The lower half of a round GPS housing, on a mast in full sun. Datum: centre of its underside.

- Below: a 22 mm seat, 2 mm thick, with a 1 mm tape. The seat has two 2.2 mm holes at radius 7.7 mm, at 90° and 210°, to fix the compass's heading.
- Inside: a 47 mm board, 1 mm thick, with parts up to 4 mm tall on its underside. Its 2.5 mm holes are at radius 19.5 mm, at 0, 75, 180 and 270°. The upper half clamps the board from above and is held through the same holes from below.
- The upper half is 54 mm across at the joint.
- A 4 mm cable leaves downwards at (-8, -15). A tie inside must stop it pulling out.
- A lamp at (-6, 13) shines down.

3,000 a year; no slides in the mould, please.

Sunlight settles the material: ASA, injection moulded, with 1.5 mm walls.

The bowl is 54 mm across at the seam and 7 mm high, curving in to a flat floor 36 mm across that covers the seat. Four bosses carry the board 6 mm up, which leaves 4.5 mm for the parts below it. The board's top is then level with the seam, where the upper half clamps it.

Each boss is hollow from below. A tapping screw's head sits inside, under a 1 mm roof with a 2.5 mm hole, so no head stands out.

Two pegs, 2 mm across and 2.8 mm long, drop through the tape into the seat's holes and set the heading. They end inside the seat's thickness.

The cable hole is 4.2 mm, so a tie on the cable bears on the floor round it. A 3 mm hole lets the lamp show. Everything draws straight up or down, so the mould needs no slide.

The part in build123d (millimetres):

```python
"""Puck bowl."""

import math
from build123d import *

DRAFT = 1
PUCK_D = 54
PUCK_BOWL_H = 7
PUCK_FLOOR_D = 36
SHELL_T = 1.5
PUCK_SCREW_R, PUCK_BOSS_D, PUCK_CABLE = 19.5, 5, (-8, -15)
PUCK_SCREW_ANGLES = (0, 75, 180, 270)        # uneven, so that board and dome fit one way only
PEG_R, PEG_ANGLES, PEG_D, PEG_L = 7.7, (90, 210), 2, 2.8          # two pegs clock the puck on its seat
PUCK_LAMP, PUCK_LAMP_D = (-6, 13), 3                              # the fix lamp shines down
GPS_Z = 6
GPS_LEAD_D = 4
TAP_CLEAR_D = 2.5
TAP_HEAD_ROOM = 4.7


def polar(r, angle):
    return r * math.cos(math.radians(angle)), r * math.sin(math.radians(angle))


def bore(d, z0, z1, mode=Mode.SUBTRACT):
    with Locations((0, 0, (z0 + z1) / 2)):
        Cylinder(d / 2, abs(z1 - z0), mode=mode)


def rod(d, z0, z1):
    bore(d, z0, z1, Mode.ADD)


def boss(d, z0, z1, draft=DRAFT, mode=Mode.ADD):
    """A drafted boss or core pin, d across at its free end z1."""
    root = d / 2 + abs(z1 - z0) * math.tan(math.radians(draft))
    with Locations((0, 0, (z0 + z1) / 2)):
        Cone(*((root, d / 2) if z1 > z0 else (d / 2, root)), abs(z1 - z0), mode=mode)


PEGS = [polar(PEG_R, a) for a in PEG_ANGLES]


def bowl_body(inset=0):
    with BuildPart() as bowl:
        with BuildSketch(Plane.XZ):
            with BuildLine():
                Polyline((PUCK_D / 2 - inset, PUCK_BOWL_H), (0, PUCK_BOWL_H), (0, inset), (PUCK_FLOOR_D / 2, inset))
                TangentArc((PUCK_FLOOR_D / 2, inset), (PUCK_D / 2 - inset, PUCK_BOWL_H), tangent=(1, 0))
            make_face()
        revolve(axis=Axis.Z)
    return bowl.part


PUCK_SCREWS = [polar(PUCK_SCREW_R, a) for a in PUCK_SCREW_ANGLES]
PUCK_HEAD_Z = GPS_Z - 1


def bowl_openings():
    with BuildPart() as openings:
        with Locations(*PUCK_SCREWS):
            boss(TAP_HEAD_ROOM, -1, PUCK_HEAD_Z)
            rod(TAP_CLEAR_D, 0, GPS_Z)
        with Locations(PUCK_CABLE):
            rod(GPS_LEAD_D + 0.2, -1, SHELL_T + 0.1)
        with Locations(PUCK_LAMP):
            rod(PUCK_LAMP_D, -1, SHELL_T)
    return openings.solids()


with BuildPart() as bosses:
    with Locations(*PUCK_SCREWS):
        boss(PUCK_BOSS_D + 2, 0, GPS_Z)
with BuildPart() as bowl:
    add(bowl_body())
    add(bowl_body(SHELL_T), mode=Mode.SUBTRACT)
    add(bosses.part & bowl_body(SHELL_T / 2))
    add(bowl_openings(), mode=Mode.SUBTRACT)
    with Locations(*PEGS):
        boss(PEG_D, 0, -PEG_L)

result = bowl.part
```
